Two feet carry a steel tank, 400 mm wide and about 100 kg when full, on the deck of a crawler, under its hood. Each foot runs across under the tank, is welded to its floor and is held by M8 bolts 430 mm apart, centred on the tank, whose lid overhangs its walls by 6 mm on each side. The tank's floor is bent up into these walls with an outside radius of 7 mm. Jolts can pull up to 0.7 kN at each bolt. The deck gets wet and dirty, and it should be able to drain and dry below the tank. Yearly need: 240 feet.

The bolts lie 15 mm outside the tank's walls and 9 mm outside the lid's edge, so a slim socket can come straight down on them before the hood goes on. The foot only has to join those two points under the tank. I make it a strip of 460 × 50 mm, which leaves 15 mm beyond each bolt's centre.

The strip meets the tank's floor only where the bend ends, 15 + 7 = 22 mm from the bolt. There a jolt bends it by 0.7 kN × 22 mm = 15.4 N m. In 6 mm plate, 50 × 6² / 6 = 300 mm³ gives 51 MPa, so mild steel S235 will do. The same 6 mm holds the tank's floor off the deck, and water can run out between the two feet.

It is laser-cut with two 9 mm holes and 5 mm corner radii. The strip is symmetrical, so it can't be fitted the wrong way round.

The model, in build123d:

```python
"""Tank foot."""

from build123d import *

TANK_BOLT_Z = 215
CLEAR = {3: 3.4, 4: 4.5, 5: 5.5, 6: 6.6, 8: 9, 10: 11, 12: 13.5, 16: 17.5, 20: 22}  # ISO 273 clearance holes
CUT = Mode.SUBTRACT


def about(half, middle=0):
    return (middle - half, middle + half)


def outline(*corners, mode=Mode.ADD):
    """A polygon in the sketch; a third number rounds that corner."""
    if sum(a[0] * b[1] - a[1] * b[0] for a, b in zip(corners, corners[1:] + corners[:1])) < 0:
        corners = corners[::-1]
    face = Face(Wire.make_polygon([c[:2] for c in corners]))
    for x, y, r in (c for c in corners if len(c) > 2):
        face = face.fillet_2d(r, [face.vertices().sort_by_distance((x, y, 0))[0]])
    add(face, mode=mode)


def oblong(a, b, r=0, mode=Mode.ADD):
    """A rectangle between two spans, with corners of radius r."""
    outline(*[(*p, r) if r else p for p in ((a[0], b[0]), (a[1], b[0]), (a[1], b[1]), (a[0], b[1]))], mode=mode)


def discs(d, *places, mode=Mode.ADD):
    with Locations(*places):
        Circle(d / 2, mode=mode)


def holes(d, *places):
    discs(d, *places, mode=CUT)


TANK_FLOOR = 6

with BuildPart() as foot:
    with BuildSketch(Plane.ZX):
        oblong(about(TANK_BOLT_Z + 15), about(25), 5)
        holes(CLEAR[8], *[(z, 0) for z in about(TANK_BOLT_Z)])
    extrude(amount=TANK_FLOOR)

result = foot.part
```
